The plastic cover of a drone needs something firm to screw into at each end. This part hangs under the frame's top plate and gives the cover's side screws their thread.

Take the plate's underside as z = 0 and the aircraft's centre as x = y = 0. The plate is 2 mm thick, with 3.4 mm holes at x 98, y ±10 for M3 × 8 screws from above. The cover's inner wall stands at x 110.7. Its M3 × 8 screws come in horizontally at y ±22, z −4, through a 2 mm wall.

Frame pillars, 5.5 mm across flats, stand at (96, ±38). A radio lies below, its top at z −16. The load is only the cover's weight and the rotors' wash, but the cover comes off for every service. Each drone takes two, so 400 a year.

Everything this part does is thread, so a piece of flat bar is enough: 6061, 16 × 8 mm, sawn 56 mm long, then drilled and tapped in a jig. Aluminium keeps its thread when the cover is taken off again and again.

At 8 mm high the side screws sit in the middle of the bar, 4 mm below the plate, and the radio stays 8 mm clear. The 56 mm length puts 6 mm of metal beyond each side screw's axis and still passes between the pillars.

The side holes are blind, with 8 mm of full thread. A screw of 8 mm through the 2 mm wall uses about 6 mm of it. The two holes for the plate go right through, which is quicker to tap. They lie 12 mm inboard of the side holes, so the threads never meet.

The part in build123d (millimetres):

```python
"""Lid block. The origin is the block's middle, which lies at x 102.7, y 0, z -4 from the aircraft's centre and the plate's underside."""

import math
from build123d import *

PITCH = {3: 0.5, 4: 0.7}
CLAMP_H = 18
SHELL_PLAN = [(113, 48, 14), (132, 70, 8), (83, 119, 10)]  # a quarter: x, y, corner radius
SHELL_X = SHELL_PLAN[0][0]
SHELL_T = 2
SEAM = 1
DRAFT = 1
LID_BLOCK, BLOCK_SCREW_X, BLOCK_SCREW_Y, BLOCK_TAP, LID_SCREW_Y = (16, 56, 8), 98, 10, 8, 22  # the lid is screwed to a block at each end
ALONG_X = Rot(0, 90, 0)


def lathe_section(points):
    """A half section from (diameter, z) corners."""
    with BuildSketch(Plane.XZ) as section:
        Polygon(*[(d / 2, z) for d, z in points], align=None)
    return section.sketch.faces()


def tapped_hole(m, depth):
    """A blind tapped hole that runs from z = 0 toward -z."""
    core = m - PITCH[m]
    with BuildPart() as hole:
        revolve(lathe_section([(0, 0), (m, 0), (m, -depth), (core, -depth), (core, -depth - 2), (0, -depth - 2 - 0.3 * core)]), Axis.Z)
    return hole.part


def wall(plan, z):
    """Where a drafted face of the cover lies at height z from its seam, which is 18 mm below the plate's underside; plan is the face's place at the seam."""
    return plan - (abs(z) - SEAM / 2) * math.tan(math.radians(DRAFT))


BLOCK_X = wall(SHELL_X - SHELL_T, CLAMP_H) - LID_BLOCK[0] / 2
BLOCK_SCREWS = [(BLOCK_SCREW_X, y) for y in (BLOCK_SCREW_Y, -BLOCK_SCREW_Y)]
BLOCK_HOLES = [Pos(LID_BLOCK[0] / 2, y, 0) * ALONG_X for y in (LID_SCREW_Y, -LID_SCREW_Y)]

hole = tapped_hole(3, BLOCK_TAP)
with BuildPart() as block:
    Box(*LID_BLOCK)
    with Locations(*BLOCK_HOLES):
        add(hole, mode=Mode.SUBTRACT)
    with Locations(*[(x - BLOCK_X, y) for x, y in BLOCK_SCREWS]):
        Cylinder(1.5, LID_BLOCK[2], mode=Mode.SUBTRACT)

result = block.part
```
